At the back of a servo motor an encoder must be kept dry and its cable socket held. This cover does both. Distances run rearward from its rim; heights are from the shaft axis.

1. The rim seals on a gasket. A ring 96.2 mm across enters it by 2.2 mm and centres it.
2. Four M4 × 12 screws at radius 58 on the diagonals must reach 6 mm into the part in front, through 0.85 mm of gasket.
3. Inside: an encoder 48 across that reaches back 35, and a 4.5 mm lead that loops out to radius 47 at 28 behind the rim.
4. Socket on top: gasket seat 63 high, centre 28 behind the rim; flange 44 square, four M3 screws 36 apart, a body 24 across that hangs through.
5. Room: 130 mm square, 84 long.
6. IP65 against coolant; 3,000 a year.

A deep, thin-walled box with lugs and a flat pad is costly to machine from solid, so I die-cast it in A380 and mill only the rim and the pad.

The bore is 97 mm at the rim. With 1.4° of draft it is still about 95.6 mm where the lead loops, which clears the 47 mm radius. The outside is 104 mm across, so the wall is 3.5 mm; the end is 3 mm thick and lies 54 mm behind the rim.

The pad is 48 mm wide and at least 4.5 mm thick, enough for nine turns of M3 thread. Its screw holes break through to the inside, so the screws need a sealing patch. The socket's body passes a 26 mm hole.

Four lugs, 5 mm thick with 4.5 mm holes, leave the M4 screws just over 6 mm of thread beyond the gasket. Low ribs run lengthwise in the direction of draw. The cover is painted with its mating faces masked.

The model, in build123d:

```python
"""Encoder cover. z = 0 is its rim."""

import math
from build123d import *

rim_stock = 0.5
cover_r, cover_bore_r, cover_l, cover_end_t = 52, 48.5, 54, 3
lug_r = 58
lug_d = 11
lug_t = 5
pad_y, pad_socket_z, pad_hole_d, pad_t = 63, -28, 26, 4.5
fin_root, top_fin, low_fins, side_beads = 3.6, (30, 47), [(52, -17), (52, -25), (52, -33)], [(53.5, 8), (52.5, 15)]
pedestal_w = 46
socket_holes = 36
HIGH = (Align.CENTER, Align.CENTER, Align.MAX)
rearward = Plane(origin=(0, 0, 0), x_dir=(-1, 0, 0), z_dir=(0, 0, -1))
diagonals = [(math.cos(a), math.sin(a)) for a in (math.radians(45 + 90 * k) for k in range(4))]
lugs_at = [(lug_r * c, lug_r * s) for c, s in diagonals]
socket_screws = [(a * socket_holes / 2, b * socket_holes / 2) for a in (-1, 1) for b in (-1, 1)]


def outline(points, plane=Plane.XY):
    """A polygon; a third number rounds that corner."""
    with BuildSketch(plane) as sketch:
        Polygon(*[p[:2] for p in points], align=None)
        for radius in sorted({p[2] for p in points if len(p) == 3}):
            corners = sketch.vertices()
            fillet([min(corners, key=lambda v: math.dist((v.X, v.Y), p[:2])) for p in points if p[2:] == (radius,)], radius)
    return sketch.sketch


def pad_outline(top):
    with BuildSketch() as sketch:
        with Locations((0, top)):
            RectangleRounded(pedestal_w + 2, 30, 2, align=(Align.CENTER, Align.MAX))
    return sketch.sketch


def cover_room_outline():
    with BuildSketch() as sketch:
        Circle(cover_bore_r)
        with Locations((0, pad_y - pad_t)):
            RectangleRounded(pedestal_w - 4, 30, 1.6, align=(Align.CENTER, Align.MAX))
        fillet(sketch.vertices().filter_by(lambda v: v.Y < cover_bore_r), 2)
    return sketch.sketch


def lug_outlines():
    with BuildSketch() as sketch:
        with PolarLocations(lug_r - 5, 4, 45):
            SlotCenterToCenter(10, lug_d)
    return sketch.sketch


def cover_casting():
    rim, depth = rearward.offset(-rim_stock), cover_l + rim_stock
    with BuildPart() as casting:
        revolve(outline([(0, rim_stock), (cover_r, rim_stock), (cover_r - 1, -cover_l, 2), (0, -cover_l)], Plane.YZ), Axis.Z)
        with BuildSketch(rim):
            add(pad_outline(pad_y + 1.3))
        extrude(amount=depth, taper=1)
        with BuildSketch(rim):
            add(lug_outlines())
        extrude(amount=lug_t + rim_stock, taper=2.5)
        with BuildSketch(rim):
            with GridLocations(2 * top_fin[0], 0, 2, 1):
                with Locations((0, top_fin[1] - 7)):
                    RectangleRounded(fin_root, 16, 1.3)
            for x, y in low_fins + side_beads:
                with Locations((0, y)):
                    RectangleRounded(2 * x, fin_root, 1.3)
        extrude(amount=depth - 2.5, taper=1)
        with BuildSketch(rim):
            add(cover_room_outline())
        extrude(amount=depth - cover_end_t, taper=1.4, mode=Mode.SUBTRACT)
        fillet(casting.edges().filter_by(lambda e: abs(e.bounding_box().min.Z + cover_l - cover_end_t) + abs(e.bounding_box().max.Z + cover_l - cover_end_t) < 0.01), 1.5)
    return casting.part


pad = Plane(origin=(0, pad_y, pad_socket_z), x_dir=(1, 0, 0), z_dir=(0, 1, 0))
with BuildPart() as piece:
    add(cover_casting())
    split(bisect_by=Plane.XY, keep=Keep.BOTTOM)
    split(bisect_by=pad, keep=Keep.BOTTOM)
    with Locations(*lugs_at):
        Cylinder(2.25, lug_t, align=HIGH, mode=Mode.SUBTRACT)
    with Locations(pad):
        Cylinder(pad_hole_d / 2, 12, align=HIGH, mode=Mode.SUBTRACT)
        with Locations(*socket_screws):
            Cylinder(1.5, pad_t + 3, align=HIGH, mode=Mode.SUBTRACT)

result = piece.part
```
